- Outer side wall of a floor-standing electrical cabinet; it also carries the machine's main switch.
- Datum: the cabinet's front face and the floor. The roof is at 2,028 mm.
- Front and rear panels of 2 mm sheet close the cabinet, with outer faces 600 mm apart. M4 screws hold them, 23 mm in from this wall's outer face, at heights of 110, 420 and 1,830 mm.
- Floor and roof trays are spot-welded to its inside.
- Main switch, for the 230 V mains: 49 mm square body passing through the wall, 88 mm square plate outside, four M4 screws on a 72 mm square. Its centre is 400 mm back and 1,400 mm up.
- Staff turn and padlock the switch daily.
- 60 a year; hospital interior, wiped clean.

One folded sheet gives wall, stiff edges and panel seats together. It is laser-cut from 2 mm DC01 and bent to a U, which also suits spot-welding to the trays.

The back is 596 mm wide, so a 2 mm panel on each edge brings the cabinet to 600 mm. Both flanges turn 42 mm inward. The panel screws at 23 mm therefore land near their middle, with 19 mm left to the free edge.

A 2 mm sheet holds fewer than three turns of an M4 thread, too few for panels that come off for service. All M4 points, six in the flanges and four round the switch, are 5.4 mm holes for self-clinching nuts.

The switch's opening is 50 mm square, which leaves its 49 mm body half a millimetre on each side. Its 88 mm plate covers the opening and the four nuts.

230 V terminals stand behind the wall, staff touch it daily, and nothing else earths this cabinet's carcass: without an earth point, a mains wire that came loose could make it live. A 6 mm hole, 400 mm back and 1,300 mm up, therefore takes a self-clinching M6 x 12 earth stud. It is pressed in from outside, so that its head lies flush there and its thread stands inside; its seat is kept free of paint. The wiring's designer is asked for a green-and-yellow wire of 4 mm² from this stud to the protective earth.

The model, in build123d:

```python
"""Switch side. The right cabinet's outer side, with the main switch and an earth stud.

y runs from the middle of the cabinet's depth toward its front face, which is at y = 300; the floor is at z = 0.
"""

import math
from build123d import *

SHEET = 2
CABINET_H = 2028
CABINET_DEPTH = 600
FLANGE = 42
PANEL_SCREW_IN, PANEL_SCREWS, PLINTH_SCREW = 27, (420, 1830), 110
SIDE_IN = 4
MAIN_SWITCH, MAIN_SWITCH_AT, MAIN_SWITCH_SCREW = (50, 70, 88), (400, 1400), 36  # in the right cabinet's outer side: cut-out, depth, plate
EARTH_STUD, EARTH_STUD_AT = 6, (400, 1300)  # hole for a self-clinching M6 x 12 stud, thread inside; its seat stays free of paint
CLINCH = {4: (5.4, 7.9, 2), 6: (8.7, 11, 4)}
ADD, CUT = Mode.ADD, Mode.SUBTRACT
WAYS = {"+X": (1, 0, 0), "-X": (-1, 0, 0), "+Y": (0, 1, 0), "-Y": (0, -1, 0), "+Z": (0, 0, 1), "-Z": (0, 0, -1)}
TURNS = {"+X": Rot(0, 90, 0), "-X": Rot(0, -90, 0), "+Y": Rot(-90, 0, 0), "-Y": Rot(90, 0, 0), "+Z": Rot(0, 0, 0), "-Z": Rot(180, 0, 0)}
PLANES = {"X": Plane.YZ, "Y": Plane.XZ, "Z": Plane.XY}


def both(half, middle=0):
    return middle - half, middle + half


def four(a, b, middle=(0, 0)):
    return [(u, v) for u in both(a, middle[0]) for v in both(b, middle[1])]


def spot(axis, point, level):
    return {"X": (level, *point), "Y": (point[0], level, point[1]), "Z": (*point, level)}[axis]


def on(way, level, points):
    """Places whose z points that way."""
    return [Pos(spot(way[1], point, level)) * TURNS[way] for point in points]


def rounds(axis, points, d, span, mode=ADD):
    with Locations(*on("+" + axis, sum(span) / 2, points)):
        Cylinder(d / 2, abs(span[1] - span[0]), mode=mode)


def holes(axis, points, d, span):
    rounds(axis, points, d, span, CUT)


def slab(axis, span, face, mode=ADD):
    extrude(Pos(spot(axis, (0, 0), min(span))) * (PLANES[axis] * face), abs(span[1] - span[0]), dir=WAYS["+" + axis], mode=mode)


def shifted(rows, shift, closed):
    """The rows moved to their left, each radius with them."""
    points, out = [Vector(u, v) for u, v, _ in rows], []
    for k, here in enumerate(points):
        before = (here - points[k - 1]).normalized() if closed or k else None
        after = (points[(k + 1) % len(rows)] - here).normalized() if closed or k < len(rows) - 1 else before
        before = after if before is None else before
        left = Vector(-before.Y - after.Y, before.X + after.X) / (1 + before.dot(after))
        r = rows[k][2] and max(rows[k][2] - math.copysign(1, before.cross(after).Z) * shift, 0)
        out.append((here + left * shift, before, after, r))
    return out


def path(rows, shift=0, closed=False):
    """Straights and tangent arcs along the rows."""
    corners, edges = [], []
    for here, before, after, r in shifted(rows, shift, closed):
        half = math.acos(max(min(before.dot(after), 1), -1)) / 2
        a, b = here - before * r * math.tan(half), here + after * r * math.tan(half)
        corners.append((a, b))
        if r and half > 1e-6:
            edges.append(Edge.make_three_point_arc(a, here + (after - before).normalized() * r * (1 / math.cos(half) - 1), b))
    edges += [Edge.make_line(p[1], q[0]) for p, q in zip(corners, corners[1:] + corners[:closed]) if (p[1] - q[0]).length > 1e-6]
    return edges, corners[0][0], corners[-1][1]


def outline(rows, inset=0):
    """A face inside rows that run anticlockwise."""
    face = Face(Wire(path(rows, inset, True)[0]))
    return face if face.normal_at().Z > 0 else -face


def oblong(w, h, r=0, middle=(0, 0)):
    return outline([(middle[0] + u * w / 2, middle[1] + v * h / 2, r) for u, v in ((-1, -1), (1, -1), (1, 1), (-1, 1))])


def folded(rows, t, shift=0):
    """The section of a bent sheet, whose middle line runs along the rows."""
    (left, a, b), (right, c, d) = path(rows, shift + t / 2), path(rows, shift - t / 2)
    return Face(Wire([*left, *right, Edge.make_line(a, c), Edge.make_line(b, d)]))


def channel(half, leg, t):
    """A sheet folded to a U: its back's outside on the first axis, the legs along the second."""
    return folded([(t / 2 - half, leg, 0), (t / 2 - half, t / 2, 1.5 * t), (half - t / 2, t / 2, 1.5 * t), (half - t / 2, leg, 0)], t)


SIDE_NUTS = [(PANEL_SCREW_IN - SIDE_IN, z) for z in (PLINTH_SCREW, *PANEL_SCREWS)]


def make_cabinet_side():
    """Its outside lies on x = 0 and its flanges point to +x."""
    middle, half = CABINET_DEPTH / 2, CABINET_DEPTH / 2 - SHEET
    with BuildPart() as p:
        slab("Z", (0, CABINET_H), Rot(0, 0, -90) * channel(half, FLANGE, SHEET))
        holes("Y", SIDE_NUTS, CLINCH[4][0], both(middle))
    return p.part


SWITCH_SPOT = (CABINET_DEPTH / 2 - MAIN_SWITCH_AT[0], MAIN_SWITCH_AT[1])
SWITCH_SCREWS = four(MAIN_SWITCH_SCREW, MAIN_SWITCH_SCREW, SWITCH_SPOT)
EARTH_SPOT = (CABINET_DEPTH / 2 - EARTH_STUD_AT[0], EARTH_STUD_AT[1])

with BuildPart() as p:
    add(make_cabinet_side())
    slab("X", (0, SHEET), oblong(MAIN_SWITCH[0], MAIN_SWITCH[0], 2, SWITCH_SPOT), CUT)
    holes("X", SWITCH_SCREWS, CLINCH[4][0], (0, SHEET))
    holes("X", [EARTH_SPOT], EARTH_STUD, (0, SHEET))

result = p.part
```
